- Keeps the end of a quartz tube from touching metal in a plasma cleaner's vacuum chamber.
- Tube: 334 long, about 0.53 kg, bore 64. Its end face is 68 across. Two O-rings carry it, so it floats lengthwise.
- Sockets: one at each end, bore 70.6, with flat stainless floors 337 apart. The openings in the floors are 50.9 at the front and 62 at the rear.
- End play to be left, both ends together: 0.5 to 2.
- Load: none in normal use. In transport the tube may slide against one end; at an assumed 10 g that is 0.53 × 98 = 52 N.
- Surroundings: vacuum down to 1e-7 mbar, argon with 25% oxygen, radicals from the plasma, up to about 80 °C (estimated).
- Two per chamber, 160 a year.

Quartz chips when its edge strikes steel, so a soft washer lies between them. PTFE gives off little gas in vacuum and withstands oxygen. It creeps under lasting pressure, but here the tube floats and nothing presses on it for long.

The ring is 1 thick. Two of them leave 337 − 334 − 2 = 1 of end play, within the range allowed.

The outside is 70.2, so it drops into the 70.6 socket and stays centred within 0.2. The bore is 64, like the tube's: it backs the whole end face, yet does not stand out into the gas or the plasma. Both floors support it over its full width, as their openings are smaller.

A shock of 52 N on the end face, π/4 × (68² − 64²) = 415 mm², gives 0.13 MPa, which PTFE bears easily.

It is turned and parted from tube, which wastes less than solid bar.

The part in CadQuery (millimetres):

```python
"""Cushion ring."""

import cadquery as cq

QUARTZ_D = 70
QUARTZ_WALL = 3
QUARTZ_BORE = QUARTZ_D - 2 * QUARTZ_WALL
CUSHION_D = 70.2
CUSHION_T = 1

outside = CUSHION_D
bore = QUARTZ_BORE
length = CUSHION_T

result = cq.Workplane("XY").circle(outside / 2).circle(bore / 2).extrude(length)
```
